Between the fingers of a robot gripper, a cover closes the head, supports the upper end of the drive shaft and takes its thrust of 1.08 kN upward when the fingers grip. The head's flat top, about 33 × 24 mm, is the datum; it has a 20.1 mm square opening on the shaft's axis and M2.5 threads at ±13 and ±7.5 mm. Below that face, an 8 × 16 × 5 mm thrust bearing sits from 11 to 6 mm and a 5 × 11 × 5 mm ball bearing from 6 to 1 mm, where the shaft ends. Gripped objects, some of them round, rest against the outside. Thirty a year.

Both bearings should share one piece, bored in one clamping, so that the shaft runs true. I mill it from aluminium 6061: a plate 32 × 22 × 5 mm with a 20 mm boss that reaches 11 mm down into the head's opening and centres it.

From below, the boss is bored 16.2 mm for the thrust bearing, which must be free to centre itself, and then 10.99 mm for a light press on the ball bearing. The step between the two bores takes the thrust. A 9 mm relief above keeps the ball bearing's inner ring and the shaft's end clear.

Four M2.5 countersunk screws share the 1.08 kN, 270 N each, or 80 MPa in their threads. Their heads lie flush, since objects touch this face. A groove 12 mm wide and 1 mm deep across the top steadies round work and still leaves 4 mm of plate over the shaft.

The part in build123d (millimetres):

```python
"""Palm. z = 0 on the head; its boss holds the worm's upper bearing and, under it, the thrust bearing that takes the grip."""

import functools
from build123d import *

CLEARANCE = {2: 2.4, 2.5: 2.9, 3: 3.4, 4: 4.5, 5: 5.5, 6: 6.6, 8: 9}
BEARING_PRESS = 0.01
HEAD_TOP = 87
PALM_SCREW = (13, 7.5)
WORM_COLLAR = (67, 76)
WORM_BEARING = (5, 11, 5)
UPPER_THRUST = (8, 16, 5)
PALM = (32, 22, 5)
PALM_BOSS = 20
PALM_DROP = HEAD_TOP - WORM_COLLAR[1]
HIGH = (Align.CENTER, Align.CENTER, Align.MAX)


def profile(*points):
    """Half section for a revolve about z: (radius, z), or (radius, z, chamfer)."""
    corners = []
    for before, here, after in zip(points[-1:] + points[:-1], points, points[1:] + points[:1]):
        at = Vector(*here[:2])
        corners += [at + (Vector(*p[:2]) - at).normalized() * here[2] for p in (before, after)] if len(here) > 2 else [at]
    with BuildSketch(Plane.XZ) as half:
        with BuildLine():
            Polyline(*corners, close=True)
        make_face()
    return half.sketch


def grid(size):
    return [(sx * size[0] / 2, sy * size[1] / 2) for sx in (-1, 1) for sy in (-1, 1)]


def facing(origin, z, x=None):
    return Location(Plane(origin, x_dir=x, z_dir=z))


@functools.cache
def spun(*points):
    with BuildPart() as body:
        revolve(profile(*points), Axis.Z)
    return body.part


def hole(places, *steps, point=False):
    """Sinks a hole along -z of each place: steps of (radius, depth); point: it ends in the drill's cone."""
    r, depth = steps[-1]
    with Locations(*places):
        add(spun((0, -steps[0][1]), *[(a, -b) for a, b in steps], (0, -depth - 0.6 * r * point)), mode=Mode.SUBTRACT)


def countersunk(places, m, depth, sunk=0):
    """For ISO 10642, with the head's top at the place."""
    r, head = CLEARANCE[m] / 2, 1.12 * m
    hole(places, (head + sunk, -sunk), (r, head - r), (r, depth))


def on_top(points, z):
    return [Pos(x, y, z) for x, y in points]


def beneath(points, z):
    return [facing((x, y, z), (0, 0, -1), (1, 0, 0)) for x, y in points]


loose, seat, deep = UPPER_THRUST[1] / 2 + 0.1, (WORM_BEARING[1] - BEARING_PRESS) / 2, UPPER_THRUST[2] + WORM_BEARING[2]
with BuildPart() as palm:
    with BuildSketch():
        RectangleRounded(*PALM[:2], 2)
    extrude(amount=PALM[2])
    Cylinder(PALM_BOSS / 2, PALM_DROP, align=HIGH)
    hole(beneath([(0, 0)], -PALM_DROP), (loose, 0), (loose, UPPER_THRUST[2]), (seat, UPPER_THRUST[2]), (seat, deep), (4.5, deep), (4.5, PALM_DROP))
    with Locations((0, 0, PALM[2])):
        Box(12, PALM[1], 1, align=HIGH, mode=Mode.SUBTRACT)  # centres round work
    countersunk(on_top(grid([2 * v for v in PALM_SCREW]), PALM[2]), 2.5, PALM[2])

result = palm.part
```
